- Front knob of a concentric pair on a receiver, for the front speakers' bass or treble.
- Distances run from the panel's face towards the user. The 6 mm shaft ends at 15 mm. From 5 mm to its end it has a flat that leaves 4.5 mm; at mid-setting the flat faces down.
- Behind it a separate ring, 23 mm across, ends at 8 mm and has to stay easy to grip.
- It turns 300° between stops, by finger, and must come off for repair.
- The setting has to be readable from the front.
- It may stand out 25 mm at most.
- Two per set, 40,000 a year.

I turn this one from 6061 aluminium, polish it and anodise it. At 20 mm across it leaves 1.5 mm of the ring's rim free for the fingers. Set 0.5 mm ahead of the ring, its 9.5 mm length brings it out to 18 mm.

The bore is 6.1 mm and 8 mm deep. The shaft enters 6.5 mm, so it never bottoms, and 1.5 mm of metal closes the front. An M3 set screw comes in from below, halfway along the bore, and presses on the flat. It stops the knob from turning and lets a repairer take it off. With a 6 mm screw the outer end lies 2.5 mm inside the rim, out of the fingers' way.

A dimple 1.2 mm across, 7.5 mm from the axis and opposite the screw, shows the setting. Both rims are chamfered 0.5 mm.

The model, in FreeCAD:

```python
"""Tone knob. Its rear face lies on z = 0, 8.5 mm ahead of the panel's face.
z points to the user and, at mid-setting, y points up."""

import FreeCAD as App
import Part
from FreeCAD import Vector

TONE_KNOB = (20, 9.5)
KNOB_EDGE = 0.5
INDEX_D, INDEX_DEEP, INDEX_IN = 1.2, 0.3, 2.5  # dimple that a knob is read by
KNOB_BORE = (6.1, 8)
SET_SCREW = (3, 6)


def tapped_from_below(part, d, z, reach):
    """The hole of a set screw, from the axis toward -y, in the part at hand."""
    return part.cut(
        Part.makeCylinder(d / 2, reach, Vector(0, 0, z), Vector(0, -1, 0))
    )


def knob(d, length, screw=SET_SCREW, index=True):
    part = Part.makeCylinder(d / 2, length)
    rims = [e for e in part.Edges if isinstance(e.Curve, Part.Circle)]
    part = part.makeChamfer(KNOB_EDGE, rims)
    part = part.cut(Part.makeCylinder(KNOB_BORE[0] / 2, KNOB_BORE[1]))
    part = tapped_from_below(part, screw[0], KNOB_BORE[1] / 2, d)
    if index:
        part = part.cut(
            Part.makeCylinder(
                INDEX_D / 2,
                INDEX_DEEP,
                Vector(0, d / 2 - INDEX_IN, length),
                Vector(0, 0, -1),
            )
        )
    return part


result = knob(*TONE_KNOB)
Part.show(result)
```
